An air cylinder needs a surface for its type marking that stays visible when switches are fitted. The place is one corner rib of its anodised aluminium body, a 64 mm square section whose corners are trimmed to an 86 mm circle, with edges rounded 0.4 mm. Measured from the middle of each face, a recess with a switch rail ends at 20.25 mm on the top, and a switch groove's mouth ends at 14.55 mm on the adjoining side. The body is 75.5 mm long. Expect -10 to 60 °C, greasy hands and the rubbing of a carton in the post; 6,000 are used a year.

The trimmed corner makes two bends of about 42° with a short arc between them, so the label has to be thin enough to lie down over both. Self-adhesive PET film 0.1 mm thick does that, and it stands up to grease.

It starts 23.2 mm from the middle of the top and ends 18.5 mm from the middle of the side. That keeps it about 3 mm from the recess and 4 mm from the switch groove, so a switch can slide past without catching an edge. Laid flat, the piece is about 20 mm across the bends and 26 mm along the body.

The corners are rounded to 1.5 mm, because a sharp corner is the first to peel. A steel-rule die cuts the outline in one stroke. Whether the film stays down over the bends at 60 °C is still to be tested.

The part in FreeCAD (millimetres):

```python
"""Label. Wrapped over one corner rib of the body; the origin is in the middle of the square section, halfway along the label.
The body's top faces -Y, the adjoining side faces -X, and Z runs along the body."""

import math

import FreeCAD as App
import Part
from FreeCAD import Vector

SQUARE = 64
OVER_CORNERS = 86
SECTION_R = 0.4  # all corners of the section
LABEL_L = 26
LABEL_T = 0.1
LABEL_R = 1.5
LABEL_TOP = 23.2  # its edge on the top, from the middle
LABEL_SIDE = 18.5  # its edge on the adjoining side, from the middle
HALF = SQUARE / 2


def swap(p):
    """The point mirrored over the rib's diagonal."""
    return Vector(p.y, p.x, p.z)


def rib(grow):
    """The rib's outline under the label, grown outwards, from the top to the adjoining side."""
    flat = HALF + grow
    radius = OVER_CORNERS / 2 + grow
    corner_r = SECTION_R + grow

    # centre of the rounded corner between the top and the rib's arc
    cy = flat - corner_r
    cx = math.sqrt((radius - corner_r) ** 2 - cy ** 2)
    centre = Vector(-cx, -cy, 0)
    outward = Vector(centre).normalize()
    halfway = (outward + Vector(0, -1, 0)).normalize()

    start = Vector(-LABEL_TOP, -flat, 0)
    a = Vector(-cx, -flat, 0)
    m = centre + halfway * corner_r
    b = centre + outward * corner_r
    tip = Vector(-radius / math.sqrt(2), -radius / math.sqrt(2), 0)
    end = Vector(-flat, -LABEL_SIDE, 0)

    return [
        Part.LineSegment(start, a).toShape(),
        Part.Arc(a, m, b).toShape(),
        Part.Arc(b, tip, swap(b)).toShape(),
        Part.Arc(swap(b), swap(m), swap(a)).toShape(),
        Part.LineSegment(swap(a), end).toShape(),
    ]


side_end = Part.LineSegment(
    Vector(-HALF - LABEL_T, -LABEL_SIDE, 0), Vector(-HALF, -LABEL_SIDE, 0)
).toShape()
top_end = Part.LineSegment(
    Vector(-LABEL_TOP, -HALF, 0), Vector(-LABEL_TOP, -HALF - LABEL_T, 0)
).toShape()

film = Part.Face(Part.Wire(rib(LABEL_T) + [side_end] + rib(0)[::-1] + [top_end]))
film.translate(Vector(0, 0, -LABEL_L / 2))
label = film.extrude(Vector(0, 0, LABEL_L))
label = label.makeFillet(LABEL_R, [e for e in label.Edges if abs(e.Length - LABEL_T) < 0.001])

result = label
Part.show(result)
```
